Needed: 80 a year, two for each tracked lift. In the track frame, a fork slides lengthwise to tension the belt. This part is the upper face of the fork's way, and ties the frame's two side plates together.

Measure y rearward from the deck's middle and z from the ground. The side plates' inner faces are 122 mm apart and end at y = 210. The way's upper face lies at z = 192. A spanner must reach the tension nut from above between y = −346 and −272. The belt's inner horns pass overhead; stay below z = 215.

If the loaded machine rocks back onto its idlers, the fork presses up with 11 kN near y = 210. This is shared by two 8 mm legs, whose middles run 5.5 mm inside the side plates. Mud and stones get in everywhere.

The legs press so close to the side plates that the part hardly works as a beam. Each leg brings 5.5 kN at a lever of 5.5 mm. Even if only the last 30 mm of length carry it, the stress is 5,500 × 5.5 / (30 × 6² / 6) = 168 MPa. A plain 6 mm plate in S355 is enough, without ribs.

It is a laser-cut rectangle, 122 × 472 mm, welded between the side plates and coated with the frame. The width sets the distance between those plates, so the part also serves as a gauge during welding.

Its rear edge is flush with the plates at y = 210, which gives the fork the longest hold. The front edge stops at y = −262, 10 mm behind the spanner's opening. The top lies at z = 198 and leaves 17 mm below the limit for the belt.

CAD program (CadQuery, mm):

```python
"""Guide roof."""

import cadquery as cq

ROLLER_W = 112
RING_T = 3
FRAME_T, AXLE_SHIM, ROLLER_AXLE_L = 6, 2, ROLLER_W + 2 * RING_T  # the shims are chosen on assembly, 2 +/- 1
FRAME_GAP = ROLLER_AXLE_L + 2 * AXLE_SHIM
FRAME_REAR = 210
GUIDE_Y = -262


def make_guide_roof():
    return cq.Workplane("XY").box(FRAME_GAP, FRAME_REAR - GUIDE_Y, FRAME_T)


result = make_guide_roof()
```
